A robot's wrist has to unplug from its forearm, and this part couples the innermost drive shaft across the joint. The forearm's Ø12 mm shaft ends at 0 and is splined from −20; the wrist's shaft is splined from 2 to 16 mm. Both have 23 involute teeth of module 0.5 with a pressure angle of 20°. The part stays on the wrist's shaft and slides off the other by hand. All round it turns a tube with a Ø19 bore, at another speed. A larger coupling outside that tube starts to engage 14 mm before the joint closes, and this one must find its teeth first. It passes 22 N·m at peak, at up to 3,900 rpm, in grease. The year's need is 300.

Between a 12 mm shaft and a 19 mm bore there is only room for a thin sleeve. I make it 16 mm outside, which leaves 1.5 mm to the tube. Under the spline's roots the wall is about 1.6 mm, and 22 N·m puts some 45 MPa of shear in it. 42CrMo4 carries that easily.

It is 34 mm long, from −18 to 16. It covers all 14 mm of the wrist's spline, where retaining compound holds it, and 18 mm of the sliding one. So it engages 4 mm before the larger coupling, and the fitter lines up one spline at a time.

On the shorter side the 23 teeth see about 25 MPa if they share evenly, which is low enough for a greased sliding fit. A play of 0.03 mm lets it slide by hand.

The same teeth run right through, so a single broach cuts them after turning.

The model, in CadQuery:

```python
"""J6 spline sleeve. Its axis is z, toward the wrist; the forearm's shaft, the brief's 0, ends at z = 986."""

import math
import cadquery as cq

EDGE = 0.5


def polar(r, angle, about=(0, 0)):
    return (about[0] + r * math.cos(math.radians(angle)), about[1] + r * math.sin(math.radians(angle)))


def tip_d(module, count):
    return module * (count + 2)


def minor_d(module, count):
    return module * (count - 1)


PLUG_GAP = 2
SPLINE_PLAY = 0.03
MODULE, COUNT = 0.5, 23
START, END = 966 + PLUG_GAP, 1002  # the inner one enters first
SLEEVE_D = 16


def half_tooth(module, count, r, play):
    """Half the angle in degrees that a 20 degree involute tooth takes up at radius r."""
    pitch_r = module * count / 2
    involute = lambda radius: (lambda a: math.tan(a) - a)(math.acos(min(1, pitch_r * math.cos(math.radians(20)) / radius)))
    return math.degrees((math.pi * module / 2 - play) / (2 * pitch_r) + involute(pitch_r) - involute(r))


def spline_bore(module, count):
    """The corners of the broached hole that takes a spline."""
    tip_r = tip_d(module, count) / 2
    radii = minor_d(module, count) / 2, module * count / 2, tip_r - module / 2, tip_r + 0.2 * module
    flank = [(r, half_tooth(module, count, r, -SPLINE_PLAY)) for r in radii]
    return [polar(r, 360 * k / count + side * half) for k in range(count) for side in (-1, 1) for r, half in flank[::-side]]


length = END - START
base = cq.Workplane("XY", origin=(0, 0, START))

sleeve = (
    base.circle(SLEEVE_D / 2).extrude(length)
    .faces("<Z or >Z").edges().chamfer(EDGE)
    .cut(base.circle(minor_d(MODULE, COUNT) / 2).extrude(length))
    .cut(base.polyline(spline_bore(MODULE, COUNT)).close().extrude(length))
)

result = sleeve
```
